At a robot's elbow, one piece must join the upper arm to the elbow pin, the oil cylinder that moves it and the spring strut that helps. Datum: the pin's axis; x forward along the arm, z up, y across.

- Elbow pin: 30 mm, fixed in this piece and clocked by a flat. It turns in bearings whose inner rings are 72.4 mm apart.
- Cylinder's rod end: 16 mm pin at x −78.5, z +15.3. Pushes 5.1 kN and pulls 3.8 kN at 63 bar.
- Strut's rod end: 16 mm pin at x +49.7, z −16.8. Pushes up to 2.8 kN.
- Both rod ends are 21 mm wide with 38 mm round heads. They come from below, and the lever swings 90° against them.
- End stops: two rubber buffers, 20 mm round, 48.5 mm down the lower link from the pin, at y ±23 to ±38. In mid-swing the link runs down from the pin and 11° to the rear. The lever's underside must meet them just past each end of the swing.
- Upper arm: flat face at x 60, with M10 threads at y ±18, z 60 and 100, and 6 mm dowels at y ±18, z 80.
- Worst moment: 500 N m, when the cylinder brakes at 80 bar and the strut helps it.
- 50 a year.

All the elbow's forces meet here within a hand's breadth, so I mill one block of 7075 rather than join several pieces. It is 60 mm wide, which leaves 6.2 mm on each side for a spacer to the bearing.

Two slots, 21.4 mm wide, take the rod ends between ears 19.3 mm thick, so each pin is held on both sides. Their floors are slanted to let the rods swing: the round heads clear them by 1.5 mm at the cylinder and about 3 mm at the strut. The flat underside, 24 mm from the pin's axis, is still 0.3 mm short of a buffer at each end of the swing.

A 25 mm thick post rises to the arm's face. Across the lower pair of 11 mm screw holes, 38 mm of width is left, and 500 N m bends it at about 125 MPa, far below what 7075 stands. The screw rows are 40 mm apart, so each screw sees about 6 kN. An 8 mm hole from the top takes the set screw for the pin's flat. The pin's seat is bored last.

The model, in build123d:

```python
"""Elbow lever. Two cranks about the elbow pin, and the post that the upper arm is bolted to"""

import math
from build123d import *

RISE = 11
ARM_OFFSET = 78
CLEAR = {3: 3.4, 4: 4.5, 5: 5.5, 6: 6.6, 8: 9, 10: 11, 16: 17.5}
POINT = math.tan(math.radians(20)) / 2  # height of a drill's point for each mm of its diameter
ELBOW_CRANK = -80
ELBOW_SPRING_PIN = (52, -7)
LEVER_NOSE = 71
ELBOW_BEARING = (30, 55, 13)
PIN_D = 16
EYE_W = 21
LEVER_W = 60
ARM_REAR = 60
LEVER_SCREWS = [(y, z) for y in (-18, 18) for z in (-18, 22)]
LEVER_DOWELS, LEVER_POST = [(-18, 2), (18, 2)], 25


def polar(radius, angle):
    return radius * math.cos(math.radians(angle)), radius * math.sin(math.radians(angle))


def turn2(point, angle):
    (c, s), (x, y) = polar(1, angle), point[:2]
    return (x * c - y * s, x * s + y * c, *point[2:])


UP = (0, 0, 1)
LEFT = (0, 1, 0)
RIGHT = (0, -1, 0)
AHEAD = (1, 0, 0)


def on(point, way=UP, x=None):
    """A place at point whose z looks along way."""
    return Plane(origin=point, z_dir=way, x_dir=x or (UP if abs(way[0]) > 1e-9 else AHEAD)).location


def side_spots(points, y):
    return [on((x, y, z), LEFT if y > 0 else RIGHT) for x, z in points]


ON_FLOOR = (Align.CENTER, Align.CENTER, Align.MIN)


def outline(corners, plane=Plane.XY):
    """A sketch through corners (x, y) or (x, y, radius)."""
    with BuildSketch(plane) as sketch:
        Polygon(*[c[:2] for c in corners], align=None)
        for x, y, radius in (c for c in corners if len(c) > 2):
            fillet(sketch.vertices().sort_by_distance((x, y, 0))[0], radius)
    return sketch.sketch


def half_section(*corners):
    """The section of a round piece through corners (diameter, z) or (diameter, z, chamfer)."""
    points = [Vector(c[0] / 2, c[1]) for c in corners]
    path = []
    for k, (corner, point) in enumerate(zip(corners, points)):
        beside = (points[k - 1], points[(k + 1) % len(points)])
        path += [point + (p - point).normalized() * corner[2] for p in beside] if len(corner) > 2 else [point]
    return outline([(p.X, p.Y) for p in path], Plane.XZ)


def sink(places, *corners):
    """Cuts a round form at each place."""
    with BuildPart() as cutter:
        revolve(half_section(*corners), Axis.Z)
    with Locations(*places):
        add(cutter.part, mode=Mode.SUBTRACT)


def holes(places, d, depth):
    sink(places, (0, 0), (d, 0), (d, -depth), (0, -depth - POINT * d))


LEVER_TOP, LEVER_SLOT_W, LEVER_PINS = 32, EYE_W + 0.4, [(ELBOW_CRANK, 0), ELBOW_SPRING_PIN]
LEVER_SLOTS = ((135 + RISE, 19.5), (225 + RISE, 36))  # for the rod ends: the way each floor looks, and its distance

post, top = ARM_REAR - LEVER_POST, ARM_OFFSET + 36
under = [(ELBOW_CRANK - 16, 15, 13), (ELBOW_CRANK - 16, -14, 13), (-48, -24, 20),
         (48, -24, 20), (LEVER_NOSE, -18, 10), (LEVER_NOSE, 14, 10)]
with BuildPart() as part:
    extrude(outline([*[turn2(c, -RISE) for c in under], (ARM_REAR, 14, 10), (ARM_REAR, top), (post, top, 5),
                     (post, LEVER_TOP, 12), (-60, LEVER_TOP)], Plane.XZ), LEVER_W / 2, both=True)
    with Locations(*[Rot(0, angle, 0) * Pos(0, 0, floor) for angle, floor in LEVER_SLOTS]):
        Box(300, LEVER_SLOT_W, 60, align=ON_FLOOR, mode=Mode.SUBTRACT)
    holes(side_spots([(0, 0)], LEVER_W / 2), ELBOW_BEARING[0], LEVER_W)
    holes(side_spots([turn2(pin, -RISE) for pin in LEVER_PINS], LEVER_W / 2), PIN_D, LEVER_W)
    holes([Pos(0, 0, LEVER_TOP)], 8, LEVER_TOP)
    holes([on((ARM_REAR, y, ARM_OFFSET + z), AHEAD) for y, z in LEVER_SCREWS], CLEAR[10], LEVER_POST)
    holes([on((ARM_REAR, y, ARM_OFFSET + z), AHEAD) for y, z in LEVER_DOWELS], 6.02, LEVER_POST)

result = part.part
```
